Half of a small gearbox housing, this part faces the clamp that carries the drive. Measure from the wheel axis, x toward the motor, and in depth from the joint face. A 3 mm steel spindle turns on the axis and ends 9.3 deep, with 12 N sideways and 45 N endwise when a wheel is pushed on. A fixed 2 mm gear pin at x 12 starts 8.2 deep; round it runs a 14.4 mm crown gear, its back 4.3 deep, pushed down near x 18. The largest gear on the axis has a 9.5 mm radius. The first gear, loose on the spindle, has its underside 1.1 deep, with a hollow 6 mm wide and 0.8 mm deep that must drop over the spindle's bearing. The motor, 20 mm across and 15 over flats, starts at x 26 with its axis in the joint, and a 6 mm boss stands 1.6 mm out of its front face; an elastic strap with 4 × 5 mm eyes must hook on at x 29.5. M3 bolts pass at (20.5, ±8.75), 2 mm screws at (23, ±4.9), and 1.6 mm pegs enter at (−8.4, ±8.4). The clamp lies 9.4 deep, with 7 mm openings at the axis and x 11.75. Make 10,000 a year.

Bearings, pin, motor seat and hook all have to keep their places, so one injection moulding in white ABS forms them together. The box's walls are 1.2 mm and the neck's 1.0 mm, with 1° of draft.

The spindle runs in a 3.15 mm bore through a 5.6 mm boss, which three fins brace against side load. The bore stops at the outer face, where a 1.2 mm cap takes the end thrust; a 1.2 mm grease hole pierces the cap. The gear pin is pressed into a boss 3.8 mm long. That boss and a 2 mm post at x 18.3 both end 4.4 deep, so they back the crown gear with 0.1 mm of play, the post right under its mesh.

A neck reaching x 38 takes the motor's can, with flats that stop it turning. The hook is ramped, so the strap slides up and drops behind it. Screw heads sink 2.4 mm to lie below the clamp's face. Blind holes thin the thick corners.

The model, in build123d:

```python
"""Inner case. The half against the clamp, with the axle's inner bearing, the gear pin's boss and the screw heads."""

import math
from build123d import *

DRAFT, CORE_DRAFT = 1, 0.55  # degrees: walls; bolt, screw, peg and blind holes
CASE_REAR, CASE_FRONT, CASE_H, CASE_HALF, CASE_WALL = 11.2, 26, 22.5, 9.4, 1.2
CASE_ROOM = CASE_HALF - CASE_WALL
CASE_CORNER, CASE_EDGE = 4, 0.4
NECK_END, NECK_R, NECK_HALF = 38, 11.1, 8.6
TAB_L, TAB_W, TAB_HALF, TAB_HOLE = 5, 5, 1.5, 2.5  # rear tab
NUB_D, NUB_H = 4.4, 1.8
HOOK_X, HOOK_L, HOOK_W, HOOK_H = 29.5, 3.5, 4.5, 1.9
MOUNT_X, MOUNT_PITCH, MOUNT_HOLE, MOUNT_BOSS = 20.5, 17.5, 3.2, 5.4  # BO gear motor's bolt holes
SCREW_X, SCREW_Y, SCREW_BOSS = 23, 4.9, 5.8  # case screws
SCREW_CLEAR = 2.2
SCREW_HEAD = 4.1
SCREW_SINK = 2.4
PEG_AT = 8.4
PEG_D = 1.6
PEG_BOSS = 3.6
CORING_X, CORING_Y, CORING_D, CORING_L = 24, 8.9, 1.8, 7.5  # blind holes that thin the corners
PIN_D = 2
PIN_BOSS = 4.4
AXLE_D = 3
AXLE_BOSS = 5.6
GREASE_HOLE = 1.2
FIN_T, FIN_L, POST_D, POST_X = 0.8, 7, 2, 18.3  # fins brace the spindle's bearing; the post backs the crown under its mesh
RUN, PIN_PLAY = 0.2, 0.15  # running play between mouldings, and on a ground pin
FLOAT, THRUST, LEAD_IN = 0.15, 0.1, 0.3  # end float of a loose gear, play at a thrust face, chamfer of mouths
PIN_PRESS = 0.015
MODULE = 0.5
Z_SMALL = 12
Z_LARGE = 36
CENTRES = MODULE * (Z_SMALL + Z_LARGE) / 2  # from the axle to the front pin
CROWN_BACK = -4.3
FIRST_LEVELS = (-1.1, 1.1, 5.2)  # first gear, loose on the axis: underside, top of the wheel, top of the pinion; this and CROWN_BACK are minus into this half, where the part's own z is plus
NEST_DEPTH = 0.8  # the first gear lies centred on the bearing's boss until the spindle goes in
MOTOR_D = 20
MOTOR_FLATS = 15
MOTOR_BOSS = 6
BASE = (Align.CENTER, Align.CENTER, Align.MIN)
TOP = (Align.CENTER, Align.CENTER, Align.MAX)
MOUNT_SPOTS = [(MOUNT_X, s * MOUNT_PITCH / 2) for s in (1, -1)]
SCREW_SPOTS = [(SCREW_X, s * SCREW_Y) for s in (1, -1)]
CORING_SPOTS = [(CORING_X, s * CORING_Y) for s in (1, -1)]
PEG_SPOTS = [(-PEG_AT, s * PEG_AT) for s in (1, -1)]


def lean(height, degrees=DRAFT):
    """How far a drafted wall moves over that height."""
    return height * math.tan(math.radians(degrees))


def level(z):
    return Plane.XY.offset(z)


def mouth(x, y, z, diameter, into):
    """The cone that chamfers a bore's mouth at level z; into: +1 if the bore runs up from there."""
    radii = (diameter / 2 + LEAD_IN, diameter / 2 - LEAD_IN)
    return Solid.make_cone(*radii, 2 * LEAD_IN, Plane((x, y, z), z_dir=(0, 0, into)))


def neck_form(start, end, radius, height, taper):
    """Half of a flatted cylinder along x; its ends are drafted."""
    with BuildPart() as form:
        with BuildSketch():
            with Locations(((start + end) / 2, 0)):
                Rectangle(end - start, 3 * radius)
        extrude(amount=height, taper=taper)
        Cylinder(radius, 4 * end, rotation=(0, 90, 0), mode=Mode.INTERSECT)
    return form.part


def motor_seat():
    """The room for the motor's can, open at the neck's end."""
    return neck_form(CASE_FRONT - lean(MOTOR_FLATS / 2 - 1), NECK_END + 1, (MOTOR_D + RUN) / 2, (MOTOR_FLATS + RUN) / 2, DRAFT)


def gear_room():
    """The room for the gears at the seam, between the bosses of pegs, bolts and screws."""
    with BuildSketch() as room:
        with Locations((CASE_WALL - CASE_REAR, 0)):
            Rectangle(CASE_REAR + CASE_FRONT - 2 * CASE_WALL, CASE_H - 2 * CASE_WALL, align=(Align.MIN, Align.CENTER))
        for s in (1, -1):
            with Locations((-PEG_AT - PEG_BOSS / 2, s * (PEG_AT + PEG_BOSS / 2))):
                RectangleRounded(2 * PEG_BOSS, 2 * PEG_BOSS, PEG_BOSS / 2, mode=Mode.SUBTRACT)
            with Locations((CASE_FRONT, s * MOUNT_PITCH / 2)):
                Rectangle(2 * (CASE_FRONT - MOUNT_X), 2 * (MOUNT_PITCH / 2 - SCREW_Y), mode=Mode.SUBTRACT)
        with Locations(*MOUNT_SPOTS):
            Circle(MOUNT_BOSS / 2, mode=Mode.SUBTRACT)
        with Locations(*SCREW_SPOTS):
            Circle(SCREW_BOSS / 2, mode=Mode.SUBTRACT)
    return room.sketch


def case_half():
    """What both halves share: box, neck, hook, rear tab, nub and bolt holes."""
    neck = neck_form(CASE_FRONT - CASE_WALL, NECK_END, NECK_R, NECK_HALF, DRAFT)
    seat = motor_seat()
    with BuildPart() as half:
        with BuildSketch() as outline:
            with Locations((-CASE_REAR, 0)):
                Rectangle(CASE_REAR + CASE_FRONT, CASE_H, align=(Align.MIN, Align.CENTER))
            fillet(outline.vertices().group_by(Axis.X)[0], CASE_CORNER)
        extrude(amount=CASE_HALF, taper=DRAFT)
        fillet(half.edges().group_by(Axis.Z)[-1].filter_by(lambda e: e.center().X < MOUNT_X), CASE_EDGE)
        add(neck)
        with BuildSketch() as tab:
            with Locations((-CASE_REAR - TAB_L, 0)):
                Rectangle(TAB_L + CASE_WALL, TAB_W, align=(Align.MIN, Align.CENTER))
            fillet(tab.vertices().group_by(Axis.X)[0], 1)
            with Locations((-CASE_REAR - TAB_L / 2, 0)):
                Circle(TAB_HOLE / 2, mode=Mode.SUBTRACT)
        extrude(amount=TAB_HALF)
        with BuildSketch(Plane.XZ):  # the strap rides up the ramp and drops behind the hook
            Polygon((HOOK_X, NECK_HALF), (HOOK_X + HOOK_L, NECK_HALF), (HOOK_X + 1, NECK_HALF + HOOK_H), (HOOK_X, NECK_HALF + HOOK_H), align=None)
        extrude(amount=HOOK_W / 2, both=True)
        with Locations((CENTRES, 0, CASE_HALF)):
            Cone(NUB_D / 2, NUB_D / 2 - lean(NUB_H, 3), NUB_H, align=BASE)
        extrude(gear_room(), amount=CASE_ROOM, taper=DRAFT, mode=Mode.SUBTRACT)
        add(seat, mode=Mode.SUBTRACT)
        with BuildSketch(Plane.YZ.offset(CENTRES)):  # pilot for the motor's boss
            Circle((MOTOR_BOSS + RUN / 2) / 2)
        extrude(amount=NECK_END - CENTRES, mode=Mode.SUBTRACT)
        with Locations(*MOUNT_SPOTS):
            Cone(MOUNT_HOLE / 2 + lean(CASE_HALF, CORE_DRAFT), MOUNT_HOLE / 2, CASE_HALF, align=BASE, mode=Mode.SUBTRACT)
        with Locations(*CORING_SPOTS):
            Cone(CORING_D / 2, CORING_D / 2 - lean(CORING_L, CORE_DRAFT), CORING_L, align=BASE, mode=Mode.SUBTRACT)
    return half.part


shell = case_half()
axle_top, crown_top = FLOAT - FIRST_LEVELS[0] - NEST_DEPTH, THRUST - CROWN_BACK
fin_top = axle_top + NEST_DEPTH + 1
with BuildPart() as fin:
    for z, length in ((fin_top, AXLE_BOSS / 2 + 0.3), (CASE_ROOM, FIN_L)):
        with BuildSketch(level(z)):
            Rectangle(length, FIN_T + lean(z - fin_top), align=(Align.MIN, Align.CENTER))
    loft()
with BuildPart() as case:
    add(shell)
    with PolarLocations(0, 3, start_angle=90, angular_range=270):
        add(fin.part)
    for x, top, diameter in ((0, axle_top, AXLE_BOSS), (CENTRES, crown_top, PIN_BOSS), (POST_X, crown_top, POST_D)):
        with Locations((x, 0, top)):
            Cone(diameter / 2, diameter / 2 + lean(CASE_ROOM - top), CASE_ROOM - top, align=BASE)
    with Locations((0, 0, CASE_HALF)):  # the cap takes the spindle's end thrust, so that none passes through the gears
        Cone(AXLE_BOSS / 2, AXLE_BOSS / 2 - lean(CASE_WALL, 3), CASE_WALL, align=BASE)
        Cylinder(GREASE_HOLE / 2, CASE_WALL, align=BASE, mode=Mode.SUBTRACT)
    for x, top, floor, bore in ((0, axle_top, CASE_HALF, AXLE_D + PIN_PLAY), (CENTRES, crown_top, CASE_ROOM, PIN_D - PIN_PRESS)):
        with Locations((x, 0, top)):
            Cylinder(bore / 2, floor - top, align=BASE, mode=Mode.SUBTRACT)
        add(mouth(x, 0, top, bore, 1), mode=Mode.SUBTRACT)
    with Locations(*SCREW_SPOTS):
        Cone(SCREW_CLEAR / 2 + lean(CASE_HALF, CORE_DRAFT), SCREW_CLEAR / 2, CASE_HALF, align=BASE, mode=Mode.SUBTRACT)
        with Locations((0, 0, CASE_HALF)):
            Cylinder(SCREW_HEAD / 2, SCREW_SINK, align=TOP, mode=Mode.SUBTRACT)
    with Locations(*PEG_SPOTS):
        Cone((PEG_D + RUN / 2) / 2, (PEG_D + RUN / 2) / 2 + lean(CASE_HALF, CORE_DRAFT), CASE_HALF, align=BASE, mode=Mode.SUBTRACT)
    add([mouth(x, y, 0, PEG_D + RUN / 2, 1) for x, y in PEG_SPOTS], mode=Mode.SUBTRACT)

result = case.part
```
